Service staff open this cabinet often, and renters lean things on it. Design the door's skin.

Datum: lower left corner of the cabinet's opening, which is 707 wide and 902 high.

- Hinge axis at 741 across, 8 in front of the cabinet's face; hinges Ø10, at heights 104 and 794, fixed to the door's edge.
- Lock: cut-out 28 x 132 centred at 39 across, height 452. Its body reaches 16 behind the front and its bracket 18. Its barrel and tongue reach 26, through the opening, and hook behind the cabinet's front sheet.
- A frame of 15 mm square tube, 742 x 937 outside, goes inside the door, centred on the opening. It carries a foam seal that pushes back with about 330 N all round.
- Room beyond the opening: 48 left, 29 right, 32 above, 43 below. The front may stand 25 off the cabinet's face.
- No sharp edges where hands pull. Dusty halls. 300 a year.

A flat sheet of this size would be floppy and leave a raw edge at every hand. Folding all four edges back makes a tray: 763 x 958 mm, 18 mm deep, from 2 mm DC01. The folds stiffen the rim, turn the cut edge toward the cabinet and hide the tube frame and the lock, all but the last 8 mm of its barrel and tongue, which reach past the rim.

Fingers curl round the rim when they pull the open door, and meet its cut edge and the folds' raw ends at the corners. Left square, these would be sharp. So the folds' free corners are rounded by 3 mm in the flat pattern, and all these cut edges are broken by 0.4 mm on both faces before folding, which leaves 1.2 mm of the sheet's 2 mm between the breaks.

It laps the opening by 28 mm all round, which stays inside the room given, 1 mm short of the limit at the hinges. The rim stands 3 mm off the cabinet, so paint doesn't rub and only the seal touches.

The tray is cut by laser and folded short edges first. The corners are left open by 4 mm, so the folds don't collide and need no weld there. The tube frame welded inside takes the seal's 330 N and keeps the door flat, but the load leaves through the skin, which holds the lock and the hinges: about 180 N at the lock and 75 N at each hinge. Between the frame and the lock's cut-out the skin spans 27.5 mm. Over the cut-out's height of 132 mm, 180 N bends it to about 56 MPa, and DC01 yields at 140 or more. The lock's cut-out is made in the flat. Powder coating follows the welding.

The model, in build123d:

```python
"""Door, in the machine's axes: x to the right, y into the cabinet, z up. The brief's datum lies at x = -357, y = -180, z = 216."""

from functools import cache
from build123d import *

SHEET, BEND_R = 2, 2
EDGE_BREAK = 0.4  # of a cut edge that a hand meets
CORNER_R = 3  # of the folds' free corners
HALF_W = 180
DOOR_X0 = -385
DOOR_X1 = 378
DOOR_Z0 = 188
DOOR_Z1 = 1146
DOOR_T = 18
DOOR_GAP = 3
DOOR_Y = -HALF_W - DOOR_GAP - DOOR_T
LOCK_X = -318
LOCK_Z = 668
LOCK_W = 34
LOCK_H = 140


def outline(points, plane=Plane.XY):
    """A sketch through corners (u, v). A third value rounds the corner, or chamfers it if negative."""
    with BuildSketch(plane) as sketch:
        Polygon(*[p[:2] for p in points], align=None)
        for u, v, size in (p for p in points if len(p) == 3):
            corner = sketch.vertices().sort_by_distance((u, v, 0))[0]
            fillet(corner, size) if size > 0 else chamfer(corner, -size)
    return sketch.sketch


def bent(points, t, plane):
    """Section of sheet bent along a middle line."""
    line = [Vector(p) for p in points]
    ways = [(b - a).normalized() for a, b in zip(line, line[1:])]
    sides = [[], []]
    for p, a, b in zip(line, ways[:1] + ways, ways + ways[-1:]):
        left = Vector(-a.Y - b.Y, a.X + b.X) / (1 + a.dot(b))
        for side, sign in zip(sides, (1, -1)):
            corner, bend = p + left * sign * t / 2, a.cross(b).Z * sign
            side.append((corner.X, corner.Y) + (() if abs(bend) < 1e-6 else (t if bend > 0 else 2 * t,)))
    return outline(sides[0] + sides[1][::-1], plane)


def block(xs, ys, zs, mode=Mode.ADD):
    with Locations((min(xs), min(ys), min(zs))):
        Box(abs(xs[1] - xs[0]), abs(ys[1] - ys[0]), abs(zs[1] - zs[0]), align=Align.MIN, mode=mode)


def folded(section, length, way):
    """A length of bent sheet, with its free corners rounded. The break follows the rim round them and along the raw ends."""
    with BuildPart() as piece:
        extrude(section, amount=length, dir=way)
        fillet([e for e in piece.edges().group_by(Axis.Y)[-1] if e.length < 2 * SHEET], CORNER_R)
        chamfer([e for e in piece.edges().group_by(Axis.Y)[-1] if e.length > 2 * SHEET], EDGE_BREAK)
    return piece.part


X = Vector(1, 0, 0)
Z = Vector(0, 0, 1)


@cache
def make_door():
    """A tray with four folded edges."""
    y, rim, corner = DOOR_Y + SHEET / 2, DOOR_Y + DOOR_T, BEND_R + SHEET
    x0, x1, z0, z1 = DOOR_X0 + SHEET / 2, DOOR_X1 - SHEET / 2, DOOR_Z0 + SHEET / 2, DOOR_Z1 - SHEET / 2
    with BuildPart() as door:
        add(folded(bent([(x0, rim), (x0, y), (x1, y), (x1, rim)], SHEET, Plane.XY.offset(DOOR_Z0 + corner)), DOOR_Z1 - DOOR_Z0 - 2 * corner, Z))
        add(folded(bent([(rim, z0), (y, z0), (y, z1), (rim, z1)], SHEET, Plane.YZ.offset(DOOR_X0 + corner)), DOOR_X1 - DOOR_X0 - 2 * corner, X))
        block((LOCK_X - LOCK_W / 2 + 3, LOCK_X + LOCK_W / 2 - 3), (DOOR_Y, DOOR_Y + SHEET), (LOCK_Z - LOCK_H / 2 + 4, LOCK_Z + LOCK_H / 2 - 4), Mode.SUBTRACT)
    return door.part


result = make_door()
```
